On each of a milling machine's two ball screws, a 40-tooth aluminium pulley has a fixed flange at one end of its teeth, and the other end has to stay open until the teeth are cut; this part then closes it and keeps the belt from wandering off. From the end face of the teeth, which are 62.5 mm across their tips, a plain 30 mm nose projects 9 mm, and the belt's back runs at a diameter of 66.1 mm. The pulley turns at up to 510 rpm in both directions inside a closed housing, the belt pushes only lightly sideways, and 5,000 pieces a year are required.

With light side load and a plain round nose to sit on, a pressed ring is enough and needs no screws. The bore is 29.94 mm for the 30 mm nose, an interference of 0.06 mm. Aluminium on an aluminium pulley expands alike, so the grip doesn't change as the drive warms up.

The disc is 68 mm across, 0.9 mm higher than the belt's back, so the belt can't climb over it. It is only 1.5 mm thick, and a seat that short would let it tilt. A 37 mm hub therefore lengthens the seat to 4.5 mm, half the length of the nose.

The ring is pushed on until the disc meets the ends of the teeth. It is turned and parted from tube, which wastes little metal in the middle, and the outer edges of its two end faces are chamfered 0.3 mm.

CAD program (CadQuery, mm):

```python
"""Screw pulley flange."""

import cadquery as cq

PRESS = 0.04
PULLEY_FLANGES = (37, 68)
FLANGE_T = 1.5


def pulley_flange(seat, outside):
    """Pressed on against the teeth, once these are cut."""
    return (
        cq.Workplane("XY")
        .circle(outside / 2)
        .extrude(FLANGE_T)
        .faces(">Z")
        .workplane()
        .circle((seat + 7) / 2)
        .extrude(4.5 - FLANGE_T)
        .faces("<Z or >Z")
        .edges()
        .chamfer(0.3)
        .faces(">Z")
        .workplane()
        .hole(seat - 1.5 * PRESS)
    )


result = pulley_flange(30, PULLEY_FLANGES[1])
```
